Seal wanted between a motor's power connector and the flat, painted top of the motor housing.

- The connector's foot is 83 mm square, held by four M4 screws on a 72 mm square. Their tapped holes in the housing are blind. Origin: the middle of the foot.
- The foot has a recess for the seal, 80.6 x 52.6 mm and 1.6 mm deep, with 3.3 mm corners. Its long side runs along the motor.
- The connector's inner room opens downward over 72 x 42.4 mm. Leads, an earth lug with its screw and two set screws lie in it and must stay free.
- Coolant and oil splash outside, IP65.
- The housing gets hot, up to about 100 °C.
- The connector may be taken off and refitted.
- 6,000 a year.

A flat frame cut from sheet does the job, and a steel-rule die for it costs little. FKM withstands both the coolant and the heat.

The sheet is 2 mm thick in a 1.6 mm recess, so tightening the foot down squeezes it by 0.4 mm, or 20%. The foot then rests directly on the housing, and the squeeze doesn't depend on how hard the screws are turned.

The outside measures 80 x 52 mm with 3 mm corners, 0.3 mm smaller than the recess all round. The opening is 72 x 43 mm, flush with the connector's room at the ends and just clear of it at the sides. That leaves a band of 4 mm at the ends and 4.5 mm along the sides. The screws stand 36 mm to each side of the middle and the gasket ends at 26 mm, so they lie outside the seal. As their holes are blind, they need none of their own.

The model, in OpenSCAD:

```openscad
// Power gasket.

$fn = 96;

FOOT = 83;
BARREL_R = 24;
BARREL_WALL = 3.5;
BARREL_END = 5.5;
POWER_GASKET = [80, 52];
POWER_GASKET_T = 2;
ROOM_L = FOOT - 2 * BARREL_END;
POWER_GASKET_HOLE = [ROOM_L, 2 * (BARREL_R - BARREL_WALL) + 2];

module rounded_rectangle(size, r) {
    offset(r = r)
        square([size[0] - 2 * r, size[1] - 2 * r], center = true);
}

linear_extrude(height = POWER_GASKET_T)
    difference() {
        rounded_rectangle(POWER_GASKET, 3);
        rounded_rectangle(POWER_GASKET_HOLE, 1);
    }
```
